- Carries the rear end of a driven, floating screw drum under a robot's side rail, and leads the motor cable into it.
- Datum: drum axis x = 0; z = 0 is 4 mm beyond the drum's end, z outward; x points to the rail.
- Fixed hollow stub: flange 41 mm on z = 0, spigot 17 × 10 with O-ring, four M4 threads on 16 mm radius at 90, 150, 210 and 270°.
- Rail face at x = 97: 4.5 mm holes at z = -64 and -39, 7.5 either side of centre; dowel holes at z = -70 and -32.
- The turning drum sweeps 75 mm radius at z = -75, falling to 49 at z = -4.
- A cover 60 long is held by two radial M4 screws at ±45°, z = 6.
- Cable 7.5 mm, gland M12 × 1.5, coming from the rail's side.
- Loads: 400 N along the axis, 12 N m about it. It also sheds motor heat.
- Sewage, 5 m deep. 200 a year.

The arm must be strong, tight and a heat path at once, so I mill it from one block of 6061, then tumble and anodise it.

An 8 × 24 mm strap runs outward from the stub, turns over a 45 degree corner and lies along the rail at x = 89 to 97, clear of the drum's 75 mm sweep. Four M4 threads and two pressed dowels meet the rail.

At the axis a 44 mm eye, 11 thick, takes the stub's screws and the cover's two. A foot rises from it to z = 32. Its 17 mm bore stops at 29, so the outer end stays closed, and the gland's hole meets it at z = 22. The bore's mouth opens to 19 mm over 3 mm, to lead the O-ring in.

The strap is solid over its full 24 mm. An 11 mm wide slot from x = 56 to 87 would save some 8 g, but beside it the 400 N pull would give 400 × 85 / 139 = 245 MPa, and the torque about 17 more. Yield is near 276, so only 5% would be left: too little for a pull that reverses, and for the slot's corners, which raise the stress. The full 24 mm gives 400 × 85 / 256 = 133 MPa there, and the torque about 16 more.

The stress is higher where the strap turns along the rail, with its middle at x = 93: 400 × 93 / 256 = 145 MPa. The tight inside of the bend raises that by nearly 40%, to about 200, and with the torque's twist it comes to about 205, a quarter under yield. This spot still needs a load test.

The highest stress is at the first two screws, z = -39. A pull toward the drum lifts the strap off the rail as far as these, so the whole moment reaches them, and their threads leave only 16 of the 24 mm: 400 × 93 / 171 = 218 MPa, a fifth under yield. The torque and the threads' notches come on top, so the load test must pull both ways and cover this section too. If it yields or cracks there, a strap 10 thick brings the pull's share down to 400 × 92 / 267 = 138 MPa.

CAD program (CadQuery, mm):

```python
"""Rear arm."""

import math
import cadquery as cq

PITCH = {1.6: 0.35, 2: 0.4, 2.5: 0.45, 3: 0.5, 4: 0.7, 5: 0.8, 6: 1}  # ISO 261, coarse
CLEAR = {1.6: 1.8, 2: 2.4, 2.5: 2.9, 3: 3.4, 4: 4.5, 5: 5.5}  # ISO 273, medium
LEAD_IN = 0.5
DOWEL_IN = 4
DOWEL_DRILL = 2.85
DOWEL_SEAT = 2.98
DRUM_END = 317
DRUM_GAP = 4
ARM_FACE = DRUM_END + DRUM_GAP
SPIGOT_D = 17
SPIGOT_MOUTH_D, SPIGOT_MOUTH = 19, 3  # 18 degrees in the rear arm's bore, from 1 over the O-ring
STUB_SCREW_R, STUB_SCREW_ANGLES = 16, (90, 150, 210, 270)
CONE_SCREW_Z = 6
CONE_SCREW_ANGLE = 45
ARM_W, ARM_T, ARM_R, ARM_BEND, ARM_BEND_R = 24, 8, 97, 22, 6
ARM_START, ARM_SCREW_Y, ARM_SCREW_T = 246, (257, 282), 7.5
ARM_DOWEL_Y = (251, 289)
EYE_D, EYE_T, EYE_BLEND, EYE_THREAD = 44, 11, 4.2, 8
FOOT_R, FOOT_L, FOOT_BORE_L, FOOT_GLAND_Z = 50, 32, 29, 22
GLAND_THREAD = 9


def polar(radius, angle):
    return radius * math.cos(math.radians(angle)), radius * math.sin(math.radians(angle))


def radial(radius, angle, z):
    """A place on a round face about z, looking outward."""
    return cq.Workplane(cq.Plane((*polar(radius, angle), z), (0, 0, 1), (*polar(1, angle), 0)))


def bore(place, d, depth, points=((0, 0),)):
    return place.pushPoints(points).circle(d / 2).extrude(-depth)


def tap_drill(d, pitch=None):
    return round(d - (pitch or PITCH[d]), 2)


def drilled_depth(d, depth, pitch=None):
    return depth + 1.6 * (pitch or PITCH[d])


def tapped(place, d, depth, pitch=None):
    """A blind thread, with the drilled hole that runs on under it."""
    drill = bore(place, tap_drill(d, pitch), drilled_depth(d, depth, pitch))
    return bore(place, d, depth).union(drill)


def eye(reach):
    """The round eye, blended into the bar."""
    return (
        cq.Workplane("XY")
        .circle(EYE_D / 2)
        .extrude(EYE_T)
        .union(cq.Workplane("XY").box(reach, ARM_W, EYE_T, centered=(False, True, False)))
        .edges("|Z")
        .edges("<X")
        .fillet(EYE_BLEND)
    )


def arm_bar():
    """The arm seen from its edge: x from the drum's axis to the rail, z outward along the drum."""
    start, skew = ARM_START - ARM_FACE, ARM_T * math.tan(math.radians(22.5))
    outer = [(ARM_R, ARM_T - ARM_BEND), (ARM_R - ARM_BEND, ARM_T)]
    inner = [(ARM_R - ARM_BEND - skew, 0), (ARM_R - ARM_T, ARM_T - ARM_BEND - skew)]
    steps = [(FOOT_R, ARM_T), (FOOT_R, FOOT_L), (-EYE_D / 2, FOOT_L)]
    side = (
        cq.Workplane("XZ")
        .polyline([(ARM_R, start), *outer, *steps, (-EYE_D / 2, 0), *inner, (ARM_R - ARM_T, start)])
        .close()
        .extrude(ARM_W / 2, both=True)
    )
    for corners, radius in ((outer, ARM_BEND_R + ARM_T), (inner, ARM_BEND_R), (steps[:1], EYE_BLEND)):
        side = (
            side.edges("|Y")
            .filter(lambda e: any(math.dist((e.Center().x, e.Center().z), c) < 0.01 for c in corners))
            .fillet(radius)
        )
    return side


ARM_SCREWS = [(t, y - ARM_FACE) for y in ARM_SCREW_Y for t in (-ARM_SCREW_T, ARM_SCREW_T)]
ARM_DOWELS = [(0, y - ARM_FACE) for y in ARM_DOWEL_Y]

rounded = (
    cq.Workplane("XY")
    .center(ARM_R, 0)
    .slot2D(2 * ARM_R + ARM_W, ARM_W)
    .extrude(ARM_R, both=True)
)
bar = arm_bar().intersect(rounded).union(eye(EYE_D))

bar = bar.cut(cq.Workplane("XY").circle(SPIGOT_D / 2).extrude(FOOT_BORE_L))
bar = bar.cut(cq.Workplane(obj=cq.Solid.makeCone(SPIGOT_MOUTH_D / 2, SPIGOT_D / 2, SPIGOT_MOUTH)))

stub_screws = [polar(STUB_SCREW_R, angle) for angle in STUB_SCREW_ANGLES]
bar = bar.cut(bore(cq.Workplane("XY", origin=(0, 0, EYE_T)), CLEAR[4], EYE_T, stub_screws))
for way in (-1, 1):
    bar = bar.cut(tapped(radial(EYE_D / 2, way * CONE_SCREW_ANGLE, CONE_SCREW_Z), 4, EYE_THREAD))

rail_face = cq.Workplane("YZ", origin=(ARM_R, 0, 0))
bar = bar.cut(bore(rail_face, 4, ARM_T, ARM_SCREWS))
# A reamed hole, with the drilled one that runs on under it.
bar = bar.cut(bore(rail_face, DOWEL_SEAT, DOWEL_IN, ARM_DOWELS))
bar = bar.cut(bore(rail_face, DOWEL_DRILL, DOWEL_IN + LEAD_IN, ARM_DOWELS))

gland = cq.Workplane("YZ", origin=(FOOT_R, 0, FOOT_GLAND_Z))
bar = bar.cut(bore(gland, 12, GLAND_THREAD))
bar = bar.cut(bore(gland, tap_drill(12, 1.5), FOOT_R))

result = bar
```
